- Job: turn the switch that cuts solar panels off from an inverter, and show its position. It sits on the unit's side wall in sun and rain, −40 to 60 °C.
- Datum: the spindle's axis and the wall's outer face.
- Spindle: 8 mm, with one flat that leaves 6.5 mm. It ends 16 mm off the wall and has an M3 thread 8 mm deep in its end.
- Position: when off, the flat faces right, seen from outside, and the knob must point up. It turns 90° clockwise to on, with 1 N m.
- Round the spindle: a 16 mm bush, 6 mm high, and its nut, 20 mm across flats and 4 mm high. The knob covers both.
- Room: a door's edge stands 28 mm to the right of the axis; 44 mm is free off the wall.
- 50,000 a year.

A hand has to find the grip, and an eye the position, so a narrow bar stands on a round skirt with a pointer. The bar is about 30 mm long, so 1 N m needs 1,000 / 30 = 33 N at each end. It rises to 27 mm off the wall.

The knob is moulded in PA6-GF30, which doesn't rust. The D-shaped bore fits the spindle one way only, so the pointer can't be mounted wrongly. It surrounds the spindle over 9 mm, and 1 N m at a 2.1 mm lever puts 480 N on half the flat, which is 3.1 mm wide. The bore narrows from 8.25 to 8.05 mm, which leaves 0.25 mm of play at the mouth and 0.05 mm at the top, so the top bears first. If only the upper 3 mm bear, the pressure is 480 / (3.1 × 3) = 52 MPa in the mean. Moist PA6-GF30 bears about 100 MPa at room temperature, and less in hot sun: the bore holds, but the flat's edge can bed in and give the pointer a little slack. An M3 screw, sunk in the grip, clamps a 2 mm floor on the spindle's end.

The 36 mm skirt clears the nut, and the hub stops 1 mm above the bush. Pockets cored from below keep the grip's walls near 2 mm, against sink marks. The melt parts round the bore's core and leaves a weld line in the hub beyond it, with about half the strength. The hub carries the torque, and its wall is only 1.4 mm beside the pockets but about 3 mm behind the flat. So the gate must be at the skirt's side opposite the flat, which puts the weld line behind the flat.

CAD program (CadQuery, mm):

```python
"""DC knob. The box's wall lies on z = 0; the pointer looks along +y."""

import math
import cadquery as cq

CLEAR = {3: 3.4, 4: 4.5, 5: 5.5, 6: 6.6, 8: 9, 10: 11}
MOULD_ROOT_R = 0.5
KNOB_D, KNOB_SKIRT, KNOB_POINT, GRIP_W, GRIP_TOP, GRIP_NOSE_H, GRIP_TAIL_H = 36, 11, 21, 11, (9.5, 30), 23, 27
KNOB_GAP, KNOB_WALL, KNOB_HUB_Z, KNOB_SEAT = 1, 2, 7, 18
GRIP_POCKET = ((7.4, 13.8, 11), (6.4, 13.3, 11.6))  # cored from below on each side of the hub: width, reach and hub at the mouth and at the top
SPINDLE_D = 8
SPINDLE_FLAT = 6.5
SPINDLE_TOP = 16


def spindle_section(play=0):
    flat = SPINDLE_FLAT - (SPINDLE_D - play) / 2
    return (
        cq.Sketch()
        .circle((SPINDLE_D + play) / 2)
        .push([((flat + SPINDLE_D) / 2, 0)])
        .rect(SPINDLE_D - flat, 2 * SPINDLE_D, mode="s")
        .reset()
    )


def grip_pocket(width, reach, hub):
    return (
        cq.Sketch()
        .push([(0, reach / 2)])
        .rect(width, reach)
        .reset()
        .circle(hub / 2, mode="s")
        .vertices("<Y")
        .fillet(1.2 * MOULD_ROOT_R)
        .reset()
        .vertices(">Y")
        .fillet(KNOB_WALL)
        .reset()
    )


r, ceiling = KNOB_D / 2, KNOB_SKIRT - KNOB_WALL
slope = math.degrees(math.atan2(GRIP_TAIL_H - GRIP_NOSE_H, GRIP_TOP[1]))
top = cq.Location((0, 0, (GRIP_NOSE_H + GRIP_TAIL_H) / 2), (1, 0, 0), -slope)

grip_foot = cq.Sketch().rect(GRIP_W, KNOB_D - 4.5).vertices().fillet(4.5).reset()
grip_head = cq.Sketch().rect(*GRIP_TOP).vertices().fillet(3.75).reset()
grip = (
    cq.Workplane("XY", origin=(0, 0, KNOB_SKIRT))
    .placeSketch(grip_foot, grip_head.moved(cq.Location((0, 0, GRIP_TAIL_H + 1 - KNOB_SKIRT))))
    .loft()
    .cut(cq.Workplane(cq.Plane(top)).rect(2 * KNOB_D, 2 * KNOB_D).extrude(KNOB_D))
    .faces(">Z")
    .edges()
    .fillet(1)
)

skirt = (
    cq.Sketch()
    .circle(r)
    .polygon([(-5, r - 3), (5, r - 3), (0, KNOB_POINT + 1), (-5, r - 3)])
    .clean()
    .vertices(cq.selectors.BoxSelector((-r, r / 2, -1), (r, KNOB_D, 1)))
    .fillet(1.8)
    .reset()
)
knob = (
    cq.Workplane("XY", origin=(0, 0, KNOB_GAP))
    .placeSketch(skirt)
    .extrude(KNOB_SKIRT - KNOB_GAP, taper=1.5)
    .faces(">Z")
    .edges()
    .fillet(1)
    .union(grip)
    .edges(cq.selectors.BoxSelector((-6, -16, KNOB_SKIRT - 0.1), (6, 16, KNOB_SKIRT + 0.1), boundingbox=True))
    .fillet(MOULD_ROOT_R)
)

# for the switch's nut; it reaches into the pointer
room = (
    cq.Sketch()
    .circle(r - KNOB_WALL)
    .push([(0, r - KNOB_WALL + 0.5)])
    .circle(3.2 / 2)
    .reset()
    .clean()
    .vertices(cq.selectors.BoxSelector((-r, r / 2, -1), (r, r - KNOB_WALL, 1)))
    .fillet(1)
    .reset()
)
knob = knob.cut(
    cq.Workplane("XY", origin=(0, 0, KNOB_GAP))
    .placeSketch(room)
    .extrude(ceiling - KNOB_GAP, taper=1.5)
    .faces(">Z")
    .edges()
    .fillet(MOULD_ROOT_R)
)

hub = (
    cq.Workplane("XY", origin=(0, 0, KNOB_HUB_Z))
    .circle(SPINDLE_D / 2 + KNOB_WALL)
    .extrude(ceiling - KNOB_HUB_Z)
)
knob = (
    knob.union(hub)
    .edges(cq.selectors.BoxSelector((-7, -7, ceiling - 0.1), (7, 7, ceiling + 0.1), boundingbox=True))
    .fillet(MOULD_ROOT_R)
)

for turn in (0, 180):
    places = (cq.Location((0, 0, KNOB_HUB_Z)), cq.Location((0, 0, -KNOB_WALL)) * top)
    sections = [
        grip_pocket(*size).moved(place * cq.Location((0, 0, 0), (0, 0, 1), turn))
        for place, size in zip(places, GRIP_POCKET)
    ]
    pocket = cq.Workplane("XY").placeSketch(*sections).loft()
    knob = knob.cut(pocket.faces(">Z").edges().fillet(MOULD_ROOT_R))

spindle = (
    cq.Workplane("XY")
    .placeSketch(
        *[
            spindle_section(play).moved(cq.Location((0, 0, z)))
            for z, play in ((KNOB_HUB_Z, 0.25), (SPINDLE_TOP, 0.05))
        ]
    )
    .loft()
)
seat = (
    cq.Workplane(obj=cq.Solid.makeCone(3.3, 3.45, GRIP_TAIL_H - KNOB_SEAT, cq.Vector(0, 0, KNOB_SEAT)))
    .faces("<Z")
    .edges()
    .fillet(MOULD_ROOT_R)
)
screw = cq.Workplane("XY").circle(CLEAR[3] / 2).extrude(GRIP_TAIL_H + 1)

result = knob.cut(spindle).cut(seat).cut(screw)
```
